This tray holds the right-hand battery on top of a survey drone. Coordinates are from the frame's centre, x to the right and y to the rear, with the 1.5 mm top plate as the floor.

The pack is 66 x 168 x 51 mm, 1.26 kg, centred at x = 78, y = -6, and stands on two 1 mm rubber pads, 56 x 30 mm, centred at (78, ±62), each with a 6 mm hole over the arm bolt beneath it. One strap, 25 mm wide and 1.5 mm thick, goes round pack and tray at y = 12. Below the plate are two M3 standoffs at x = 68, y = ±36, with clear holes over them. Button-head arm bolts, 1.7 mm high, stand up from the plate at (84, ±62), (62, ±84) and (114, -91). They must be tightened with the tray in place.

A hard landing on all four feet presses the pack down with about 120 N. It must not slide fore or aft. Outdoor use, 60 a year.

The bolt heads under the pack decide the section. I make the tray 7 mm high and hollow it underneath at front and rear, leaving a 2.5 mm skin and 4.5 mm of room for the heads. 6 mm holes over three of the bolts let a key through, a notch in the rear edge clears the fourth, and a notch at the front outer corner clears the fifth.

Lips rise 7 mm at both ends, 169 mm apart, so a 168 mm pack drops in and can't slide. The strap runs in a groove under the tray, 27 mm wide and 3 mm deep, which keeps it from creeping and from being pinched against the plate. Two M3 screws reach the standoffs through the plate; their heads sink into counterbores, clear of the pack. A window in the middle saves weight where nothing bears.

PA12 powder printing suits it: hollows below and lips above would need a proper mould, and 60 a year won't pay for one. Nylon also has no hard metal edge to cut the pack's sleeve.

CAD program (CadQuery, mm):

```python
"""Right battery tray."""

import math
import cadquery as cq

SIDES = (1, -1)
M3_HOLE = 3.4
SPACER_X = 68
SPACER_Y = 36
ARM_ANGLES = (45, 135, 225, 315)
CLAMP_R = (103, 145)
CLAMP_SCREW = 16
PACK_X = 78
PACK_Y = -6
PACK_SIZE = (66, 168, 51)
TRAY_H = 7
TRAY_LIP = 3
TRAY_SEAT = 3
STRAP_Y = 12
STRAP_W = 25
STRAP_Z = 3
KEY_WAY = 6


def block(x, y, z):
    """A box between two values on each axis."""
    (x0, x1), (y0, y1), (z0, z1) = x, y, z
    return cq.Workplane("XY", origin=(x0, y0, z0)).box(x1 - x0, y1 - y0, z1 - z0, centered=False)


def span(size, middle=0):
    return middle - size / 2, middle + size / 2


def turned(x, y, angle):
    a = math.radians(angle)
    return x * math.cos(a) - y * math.sin(a), x * math.sin(a) + y * math.cos(a)


CLAMP_HOLES = [turned(r, s * CLAMP_SCREW, a) for a in ARM_ANGLES for r in CLAMP_R for s in SIDES]
SPACER_HOLES = [(SPACER_X, s * SPACER_Y) for s in SIDES]

(w, l, _), x = PACK_SIZE, PACK_X
tray = block(span(w, x), span(l + 2 * TRAY_LIP + 1, PACK_Y), (0, TRAY_H)).edges("|Z").fillet(3)

for s in SIDES:  # end lips
    lip = (
        cq.Workplane("XZ", origin=(x, PACK_Y + s * (l + TRAY_LIP + 1) / 2, 0))
        .polyline([(-w / 2 + 3, TRAY_H), (w / 2 - 3, TRAY_H), (w / 2 - 10, TRAY_H + 7), (-w / 2 + 10, TRAY_H + 7)])
        .close()
        .extrude(TRAY_LIP / 2, both=True)
    )
    tray = tray.union(lip)

tray = tray.cut(block(span(w, x), span(STRAP_W + 2, STRAP_Y), (0, STRAP_Z)))
tray = tray.cut(block(span(w - 12, x), (-28, -6), (0, TRAY_H)))  # lightening window
for y in ((-90, -43), (43, 78)):  # hollow underneath, over the clamp bolts' heads
    tray = tray.cut(block(span(w - 5, x), y, (0, TRAY_H - 2.5)))

tray = tray.cut(cq.Workplane("XY").pushPoints(CLAMP_HOLES).circle(8 / 2).extrude(TRAY_H - 2.5))
tray = tray.cut(cq.Workplane("XY").pushPoints(CLAMP_HOLES).circle(KEY_WAY / 2).extrude(TRAY_H))

tray = tray.cut(cq.Workplane("XY").pushPoints(SPACER_HOLES).circle(M3_HOLE / 2).extrude(TRAY_H))
tray = tray.cut(
    cq.Workplane("XY", origin=(0, 0, TRAY_SEAT)).pushPoints(SPACER_HOLES).circle(6.6 / 2).extrude(TRAY_H)
)

result = tray
```
